Two 18650 cells power a classroom robot, and pupils change them without tools. The holder lies on a 3 mm plate. Datum: holder's centre on the plate, x left, y back, in mm.

- Cells: 18.4 diameter, 65 to 71 long, 46 g, side by side along x, in series.
- Another plate lies 40 above, with nuts 2.4 high under it at (30, 4.3) and (−20.8, −7.9). The cells leave towards −x.
- Pillars stand at (±46, −12). Keep in front of y −22 clear.
- Screws can come up through holes at (±26, 0). Two other screws' heads, 5.7 across and 1.65 high, lie at (±19, 6).
- Bought contacts have 3 mm rivet shanks: domed buttons 1.2 high, and conical springs, 12 free, 1.2 solid, 0.6 N/mm. Outside go 7 mm washers at the left and a link 8 wide at the right, all 0.5 thick.
- Both leads leave at the left.
- Cells must stay in when the robot is knocked or tipped.
- Quantity: 5,000 a year.

Snapping cells in and out bends the same lips at every change, so I mould the holder in polypropylene, which stands repeated flexing.

The bays are 73.4 mm long inside. Beside the button, a 71 mm cell then leaves 1.2 mm, the solid spring with nothing to spare, so this length is to be tested. A 65 mm cell is still pressed with (12 − 7.2) × 0.6 = 2.9 N. Four short lips reach 2 mm in over the cells. A divider up to 13 mm, just above the cells' axes, stops them from moving inward out of the lips' hold.

The end walls are 19.5 mm high. The rear cell, lifted over one, reaches 37.9 mm, under the plate at 40; drawn 3 mm back, it also passes the nuts. The front cell cannot leave straight, since the pillar at (−46, −12) stands in its way. It comes out second and goes in first: lifted 13 mm, it passes over the divider and under the nuts to the empty rear bay, and leaves from there like the other.

Blind bosses for 2.9 mm tapping screws rise in the hollow between the cells, so no screw can touch one. Closed pockets 1.8 mm deep cover the two screw heads. Recesses 0.5 mm deep seat the washers and link flush, and the leads leave through an opening at the foot of the left wall.

CAD program (CadQuery, mm):

```python
"""Cell holder."""

import math
import cadquery as cq

DRAFT, FINE_DRAFT, ROOT_R = 1, 0.6, 0.5
CASTER_Y, CASTER_SCREW_X = 49, 19
CELL_D = 18.4
CELL_Y = 9.85
HOLDER_L, HOLDER_W, HOLDER_H, HOLDER_Y, HOLDER_R = 77, 41.4, 19.5, 43, 2
HOLDER_FLOOR, HOLDER_END, HOLDER_SIDE = 2, 1.8, 1.4
BED_H, BED_W, BED_XS = 1.1, 1, (4, 31)  # ribs that carry the cells
CELL_Z = HOLDER_FLOOR + BED_H + CELL_D / 2
LIP_BARB, LIP_TOP_W, LIP_X, LIP_L, NOTCH_Z, LIP_WINDOW = 2, 0.8, 18.5, 22, 15.5, 4.5
DIVIDER_T, DIVIDER_H, DIVIDER_L = 1.2, 11, 64  # it keeps each cell under its lips
HOLDER_SCREW_X, BOSS_D, BOSS_H, BOSS_PILOT = 26, 5.8, 5.8, 2.3  # blind bosses for two tapping screws from below
POCKET_D, POCKET_H, POCKET_SKIN = 6.4, 1.8, 1.2  # closed pockets over the heads of the two other screws
OUTLET_W, OUTLET_H, OUTLET_L = 6, 5, 4  # the leads leave at the foot of the left end
RECESS_D, RECESS = 8.5, 0.5
RIVET_HOLE = 3.1
HOLDER_IN = HOLDER_L / 2 - HOLDER_END
SIDES = (1, -1)


def both(x, y):
    return [(x, y), (-x, y)]


def slope(height, angle=DRAFT):
    return height * math.tan(math.radians(angle))


POCKETS = both(CASTER_SCREW_X, CASTER_Y - HOLDER_Y)


def lip_cores():
    """The steel that forms the lips' undersides through windows in the floor."""
    seat, tip = CELL_D / 2 + 0.15, CELL_Y + CELL_D / 2 - LIP_BARB
    rise = math.sqrt(seat**2 - (tip - CELL_Y) ** 2)
    profile = (
        cq.Workplane("YZ")
        .moveTo(tip, CELL_Z + rise)
        .lineTo(tip - 1, CELL_Z + rise)
        .lineTo(tip - LIP_WINDOW + 1, 0)
        .lineTo(CELL_Y + seat + 2 * slope(CELL_Z, FINE_DRAFT), 0)
        .lineTo(CELL_Y + seat, CELL_Z)
        .radiusArc((tip, CELL_Z + rise), -seat)
        .close()
        .extrude(HOLDER_L, both=True)
        .mirror("XZ", union=True)
    )
    return (
        cq.Workplane("XY")
        .pushPoints(both(LIP_X, 0))
        .rect(LIP_L + 2 * slope(HOLDER_H, 3), 2 * HOLDER_W)
        .extrude(HOLDER_H, taper=3)
        .intersect(profile)
    )


def contact_seats(side, length):
    """Recesses in an end wall: two for washers on the left, and one for the series link on the right."""
    seats = cq.Workplane("YZ", origin=(side * (HOLDER_L / 2 - RECESS), 0, 0))
    if side > 0:
        seats = seats.pushPoints(both(CELL_Y, CELL_Z)).circle(RECESS_D / 2)
    else:
        seats = seats.pushPoints([(0, CELL_Z)]).slot2D(2 * CELL_Y + RECESS_D, RECESS_D)
    return seats.extrude(side * length)


def floor_cores():
    """The steel that forms the screws' pilots, the pockets and the leads' outlet from below."""
    pins = (
        cq.Workplane("XZ")
        .polyline([(0, 0), (BOSS_PILOT / 2 + 0.4, 0), (BOSS_PILOT / 2, 0.4), (BOSS_PILOT / 2, BOSS_H), (0.5, BOSS_H + 1.3), (0, BOSS_H + 1.3)])
        .close()
        .revolve(360, (0, 0), (0, 1))
        .translate((HOLDER_SCREW_X, 0, 0))
        .mirror("YZ", union=True)
    )
    pockets = cq.Workplane("XY").pushPoints(POCKETS).circle(POCKET_D / 2).extrude(POCKET_H, taper=DRAFT)
    outlet = cq.Workplane("XY").center(HOLDER_L / 2, 0).rect(2 * OUTLET_L, OUTLET_W).extrude(OUTLET_H, taper=3)
    return pins.union(pockets).union(outlet)


half, tip = HOLDER_W / 2, CELL_Y + CELL_D / 2 - LIP_BARB
lean = slope(CELL_Z, FINE_DRAFT)
floor = cq.Workplane("XY", origin=(0, 0, HOLDER_FLOOR))

outline = cq.Sketch().rect(HOLDER_L + 2 * lean, HOLDER_W + 2 * lean).vertices().fillet(HOLDER_R)
holder = cq.Workplane("XY").placeSketch(outline).extrude(HOLDER_H, taper=FINE_DRAFT)

# the sides curl in over the cells; their lips are short
curl = (
    cq.Workplane("YZ")
    .moveTo(half + 0.1, CELL_Z + 1)
    .radiusArc((tip + LIP_TOP_W, HOLDER_H), -CELL_D / 2)
    .lineTo(half + 1, HOLDER_H)
    .lineTo(half + 1, CELL_Z + 1)
    .close()
    .extrude(HOLDER_L, both=True)
    .mirror("XZ", union=True)
)
holder = holder.cut(curl)

# room for two 18650 cells
room_l, room_w = 2 * (HOLDER_IN - lean), 2 * (half - HOLDER_SIDE - lean)
flare = 2 * slope(HOLDER_H, FINE_DRAFT)
room = (
    floor.rect(room_l, room_w)
    .workplane(offset=HOLDER_H)
    .rect(room_l + flare, room_w + flare)
    .loft(ruled=True)
    .edges("not >Z")
    .fillet(ROOT_R)
)
notches = (
    cq.Workplane("XY", origin=(0, 0, NOTCH_Z))
    .rect(2 * (HOLDER_IN - 1), 2 * HOLDER_W)
    .extrude(HOLDER_H, taper=-DRAFT)
)
lips = (
    floor.pushPoints([(sx * LIP_X, sy * (tip + 5 - lean)) for sx in SIDES for sy in SIDES])
    .rect(LIP_L, 10)
    .extrude(HOLDER_H, taper=FINE_DRAFT)
)
holder = holder.cut(room.union(notches).cut(lips)).cut(lip_cores())

divider = floor.rect(DIVIDER_L, DIVIDER_T).extrude(DIVIDER_H, taper=FINE_DRAFT)
beds = (
    floor.pushPoints([xy for x in BED_XS for xy in both(x, 0)])
    .rect(BED_W, 2 * CELL_Y + 6)
    .extrude(BED_H)
)
skins = (
    floor.pushPoints(POCKETS)
    .circle(POCKET_D / 2 + POCKET_SKIN)
    .extrude(POCKET_H + POCKET_SKIN - HOLDER_FLOOR)
)
bosses = (
    cq.Workplane("XZ")
    .polyline([(0, HOLDER_FLOOR), (BOSS_D / 2 + lean, HOLDER_FLOOR), (BOSS_D / 2, BOSS_H), (0.9, BOSS_H + 2.8), (0, BOSS_H + 2.8)])
    .close()
    .revolve(360, (0, 0), (0, 1))
    .translate((HOLDER_SCREW_X, 0, 0))
    .mirror("YZ", union=True)
)
holder = holder.union(divider).union(beds).union(skins).union(bosses)

holder = holder.cut(floor_cores())
for side in SIDES:
    holder = holder.cut(contact_seats(side, HOLDER_END))
rivets = (
    cq.Workplane("YZ")
    .pushPoints(both(CELL_Y, CELL_Z))
    .circle(RIVET_HOLE / 2)
    .extrude(HOLDER_L, both=True)
)
result = holder.cut(rivets)
```
